- Holds a bronze bush in which a 100 mm chromed pillar slides up and down at 0.12 m/s. Each pillar runs in two, 1.1 m apart.
- Inside, from one end: a bush of 120 outside diameter and 80 long, pressed in, then a wiper ring of 120 x 10.
- Seat: a welded 20 mm plate with a 155 mm opening and four M12 threads on a 200 mm circle. Datum: the opening's centre.
- The seat is not machined after welding, so the pillar may stand up to 2 mm off centre.
- Behind each seat is a square tube, 164 mm inside.
- Load: up to 4.3 kN sideways, when the load that the pillars guide is turned and stopped hard.
- Clay dust. The bush needs grease at mid-length, from a nipple with an M8 x 1 thread.
- 160 a year.

The seat is rough and the pillar exact, so the housing must be free to move before it is fixed. Its 150 mm barrel has 2.5 mm of room all round in the opening, and its 16 mm holes let the M12 screws sit 2 mm off either way.

It is turned from S355 hollow bar. The bore is 120 mm, with a 5 mm lip at one end that stops the bush. Lip, bush and wiper add up to 95 mm, which is the length.

The 230 x 25 mm flange sits midway, with 35 mm of barrel on each side. The bush's middle is then only 10 mm from the seat, so a side load hardly tilts the housing. On 100 x 80 mm of bush, 4.3 kN is 0.5 MPa.

The grease hole enters the flange's rim between two screws and runs straight to the bush's mid-length.

The model, in CadQuery:

```python
"""Guide housing."""

import math
import cadquery as cq

SETTING = {8: 11, 12: 16, 16: 20}  # holes that leave a piece room to be set
LEAD = 1  # lead-in chamfer
PILLAR_D = 100
GUIDE_D, GUIDE_L, GUIDE_FLANGE, GUIDE_FLANGE_T, GUIDE_BOLTS = 150, 35, 230, 25, 200  # the barrel stands out on both sides of the flange
GUIDE_BORE = 120
GUIDE_LIP = 5
BUSH_L = 80
GREASE_ANGLE = 45
GREASE_Z = GUIDE_LIP - GUIDE_L + BUSH_L / 2
Z = cq.Vector(0, 0, 1)


def polar(r, degrees):
    return r * math.cos(math.radians(degrees)), r * math.sin(math.radians(degrees))


def turned(outline):
    """A body of revolution about z from its (diameter, z) outline."""
    return (
        cq.Workplane("XZ")
        .polyline([(d / 2, z) for d, z in outline])
        .close()
        .revolve(360, (0, 0, 0), (0, 1, 0))
    )


def stepped(*steps, start=0):
    """The outline of a shaft from its (diameter, length) steps, with a lead-in on every outer corner."""
    outline, z = [], start
    for before, (d, length), after in zip([0, *(d for d, _ in steps)], steps, [*(d for d, _ in steps[1:]), 0]):
        outline += [(d - 2 * LEAD, z), (d, z + LEAD)] if before < d else [(d, z)]
        z += length
        outline += [(d, z - LEAD), (d - 2 * LEAD, z)] if after < d else [(d, z)]
    return outline


GUIDE_TOP = GUIDE_FLANGE_T + GUIDE_L
GUIDE = stepped((GUIDE_D, GUIDE_L), (GUIDE_FLANGE, GUIDE_FLANGE_T), (GUIDE_D, GUIDE_L), start=-GUIDE_L)
GUIDE_INSIDE = [(GUIDE_BORE + 2 * LEAD, GUIDE_TOP), (GUIDE_BORE, GUIDE_TOP - LEAD), (GUIDE_BORE, GUIDE_LIP - GUIDE_L),
                (PILLAR_D + 6, GUIDE_LIP - GUIDE_L), (PILLAR_D + 6, -GUIDE_L)]
NIPPLE_SEAT = cq.Plane((*polar(GUIDE_FLANGE / 2, GREASE_ANGLE), GREASE_Z), Z, (*polar(1, GREASE_ANGLE), 0))
NIPPLE_THREAD = (8, 1, 10)  # M8 x 1, 10 deep


def make_guide_housing():
    bolt_holes = (
        cq.Workplane("XY")
        .polarArray(GUIDE_BOLTS / 2, 0, 360, 4)
        .circle(SETTING[12] / 2)
        .extrude(GUIDE_TOP)
    )
    nipple_hole = cq.Workplane(NIPPLE_SEAT).circle(NIPPLE_THREAD[0] / 2).extrude(-NIPPLE_THREAD[2])
    grease_way = (
        cq.Workplane(NIPPLE_SEAT)
        .circle((NIPPLE_THREAD[0] - NIPPLE_THREAD[1]) / 2)
        .extrude(-GUIDE_FLANGE / 2)
    )
    return turned(GUIDE + GUIDE_INSIDE).cut(bolt_holes).cut(nipple_hole).cut(grease_way)


result = make_guide_housing()
```
